A control cabinet of about 55 kg hangs beside a conveyor deck on two uprights; this is the right one, 24 a year. Give sideways positions from the vehicle's centre and heights from the deck frame's lower edge. The frame is 120 mm high and takes four M10 screws, 525 and 575 mm out, at 32 and 90 mm height. The cabinet's back is 140 mm in front of the frame's face. The cabinet is 230 mm deep, ends 500 mm out, and is fixed by M8 screws driven from inside it, 458 mm out, at heights of -70 and 350 mm. A guide-rail bolt, 500 mm out and 195 mm up, faces the cabinet and needs 60 mm of free room for a spanner in front of the frame.

The cabinet's screws and the frame's screws lie on opposite sides of the 500 mm line, so a Z-section joins them with two folds. I laser cut it from 4.76 mm S235: a 65 mm flange behind the cabinet, a web running back to the frame, and a 95 mm foot on the frame.

Half the cabinet is 270 N, acting 255 mm in front of the frame, or 69 Nm. The upper frame screws hold that with under 1 kN between them.

The upright is 515 mm tall, to reach both cabinet screws. Above 115 mm the web is cut back to 70 mm deep, which leaves 70 mm in front of the frame for the spanner. The foot exists only where the frame is behind it. The cabinet flange has 10.5 mm holes for the collars of M8 weld nuts, since the screws come from inside the cabinet and nobody need hold a nut behind.

The model, in CadQuery:

```python
"""Right upright. Its z = 0 is the floor, 540 mm below the deck frame's lower edge; the frame's face is at y = -630, and the cabinet lies toward -y."""

import cadquery as cq

T5 = 4.76
CLEAR = {3: 3.4, 4: 4.5, 5: 5.5, 6: 6.6, 8: 9, 10: 11, 12: 13.5}  # ISO 273 clearance holes
WELD_HOLE = {8: 10.5, 10: 12.5}  # holes for the collars of DIN 929 weld nuts
DECK_X = 725
DECK_Y = 630
DECK_LOW = 540
DECK_TOP = 660
CAB_X = 500
CAB_H = 560
CAB_BACK = -770
CAB_Z = 695
UPRIGHT_TOP, UPRIGHT_POST, UPRIGHT_FOOT = 930, 70, 95
UPRIGHT_BOLTS = [(x, z) for x in (525, 575) for z in (572, 630)]
CAB_BOLTS = [(458, -225), (458, 195)]


def block(x0, x1, y0, y1, z0, z1):
    return cq.Workplane(origin=(x0, y0, z0)).box(x1 - x0, y1 - y0, z1 - z0, centered=False)


def holes(y, d, spots):
    """Tools for holes through the sheet whose +y face is at y."""
    return cq.Workplane("XZ", origin=(0, y, 0)).pushPoints(spots).circle(d / 2).extrude(T5)


def upright():
    """Stands the cabinet off the near frame; drawn for the right side."""
    low = CAB_Z - CAB_H / 2
    return (
        cq.Workplane(origin=(0, 0, low))
        .moveTo(CAB_X - 65, CAB_BACK)
        .lineTo(CAB_X - 2 * T5, CAB_BACK)
        .tangentArcPoint((2 * T5, 2 * T5))
        .lineTo(CAB_X, -DECK_Y - 2 * T5)
        .tangentArcPoint((T5, T5))
        .lineTo(CAB_X + UPRIGHT_FOOT, -DECK_Y - T5)
        .lineTo(CAB_X + UPRIGHT_FOOT, -DECK_Y)
        .lineTo(CAB_X + T5, -DECK_Y)
        .tangentArcPoint((-2 * T5, -2 * T5))
        .lineTo(CAB_X - T5, CAB_BACK + 2 * T5)
        .tangentArcPoint((-T5, -T5))
        .lineTo(CAB_X - 65, CAB_BACK + T5)
        .close()
        .extrude(UPRIGHT_TOP - low)
        .cut(block(0, DECK_X, CAB_BACK + UPRIGHT_POST, -DECK_Y, DECK_TOP - 5, UPRIGHT_TOP))
        .cut(block(0, DECK_X, -DECK_Y - 2 * T5, -DECK_Y, low, DECK_LOW + 5))
        .cut(holes(-DECK_Y, CLEAR[10], UPRIGHT_BOLTS))
        .cut(holes(CAB_BACK + T5, WELD_HOLE[8], [(x, z + CAB_Z) for x, z in CAB_BOLTS]))
    )


result = upright()
```
